Customers may bolt a 150 kg castored machine to the floor or to a pallet, and this piece gives each M10 bolt its hold on the frame. It goes under a 30 mm wide steel tube, 112 mm above the floor, on two M6 threads 30 mm apart along the tube's centre-line; the bolt stands midway between them and 47 mm in front of that line, and pulls down with up to 400 N. Nothing may show behind the tube. The machine stands indoors, and 40 pieces are needed a year.

A flat tab is enough, because tube and bolt head both want a horizontal face. It is laser cut from 4 mm S235, 62 x 73 mm, then tumbled and powder coated.

The downward pull bends it most at the two screws. There the width left is 62 - 2 x 6.6 = 48.8 mm, with a section modulus of 48.8 x 4² / 6 = 130 mm³. The stress is 400 x 47 / 130 = 145 MPa, against a yield of 235 MPa. At 3 mm it would reach 257 MPa and bend for good.

The tab runs 13 mm behind the screws, 2 mm short of the tube's rear face, to bear against the tube as the bolt pulls. An 11 mm hole gives the M10 bolt some play, and 7 mm corner radii suit an edge at shin height.

CAD program (FreeCAD, mm):

```python
"""Anchor tab."""

import FreeCAD as App
import Part
from FreeCAD import Vector

TAB_W = 62
TAB_T = 4
TAB_OUT = 60
TAB_HOLE = 47
TAB_SCREW = 15
CLEAR = {3: 3.4, 4: 4.5, 5: 5.5, 6: 6.6}


def make_anchor_tab():
    tab = Part.makeBox(TAB_W, TAB_OUT + 13, TAB_T, Vector(-TAB_W / 2, -TAB_OUT, 0))
    corners = [e for e in tab.Edges if abs(e.BoundBox.ZLength - TAB_T) < 0.01]
    tab = tab.makeFillet(7, corners)
    holes = [Part.makeCylinder(5.5, TAB_T, Vector(0, -TAB_HOLE, 0))]
    for x in (-TAB_SCREW, TAB_SCREW):
        holes.append(Part.makeCylinder(CLEAR[6] / 2, TAB_T, Vector(x, 0, 0)))
    return tab.cut(holes)


result = make_anchor_tab()
Part.show(result)
```
